- Function: the right-hand post of a hoop that props a robot's camera mast. The left-hand post is a separate part.
- Datum: the deck's top, and the hoop's outer side.
- Foot: it stands on the deck against a double upstand, 3 mm thick and 13.5 mm high, behind it. An M3 hole there is 7.5 mm up and 7.5 mm in.
- Head: a crossbar, a 15 × 15 mm channel open below, with its top 153 mm above the deck. The bar lies on the mast's side of the post and ends 1.75 mm short of the outer side.
- The bar's M3 holes are 4.5 mm in and 10.5 mm down, and 10.5 mm in and 4.5 mm down. Their nuts sit inside the bar, where no spanner fits.
- Load: 39 N at the top, pushing away from the mast.
- Quantity: 1 a year.

The post has to hold a flat bar end, a flat upstand and a nut that nobody can reach. An angle does all three. I saw it from 15 × 10 × 1.5 mm 6063-T6, 153 mm long, and drill three 3.4 mm holes.

The 15 mm leg lies flat against the upstand and the bar. The 10 mm leg points toward the mast and closes the bar's end with 0.25 mm to spare. It stands 3 mm from the outer screw's centre, so a 5.5 mm nut cannot turn against it.

Two screws set diagonally keep the hoop's corner square; one would let it pivot.

Bending peaks at the upstand's upper edge: 39 N × 140 mm over 38 mm³ is about 143 MPa. That is below the 170 MPa or so at which the alloy yields, but not far below.

The model, in CadQuery:

```python
"""Hoop upright. It lies along X with its top toward +X; the origin is at mid-length, 76.5 mm above the deck.
Y runs inward from the hoop's outer side, and Z toward the mast from the face that meets the upstand."""

import cadquery as cq

M3_CLEAR = 3.4
WALL = 1.5
HOOP_H = 153
UPRIGHT_W = 15
UPRIGHT_D = 10
HOOP_SCREW_IN = 7.5
HOOP_CORNER_SCREWS = [(4.5, 10.5), (10.5, 4.5)]  # in from the side, down from the top; the wall beside each nut keeps it from turning


def angle_section(w, h, wall=WALL):
    """An angle across X: its corner on the axis, legs along Y and Z."""
    return cq.Workplane("YZ").polyline([(0, 0), (w, 0), (w, wall), (wall, wall), (wall, h), (0, h)]).close()


UPRIGHT_HOLES = [(HOOP_SCREW_IN - HOOP_H / 2, HOOP_SCREW_IN)] + [(HOOP_H / 2 - down, inward) for inward, down in HOOP_CORNER_SCREWS]

upright = angle_section(UPRIGHT_W, UPRIGHT_D).extrude(HOOP_H / 2, both=True)
holes = cq.Workplane("XY").pushPoints(UPRIGHT_HOLES).circle(M3_CLEAR / 2).extrude(WALL)

result = upright.cut(holes)
```
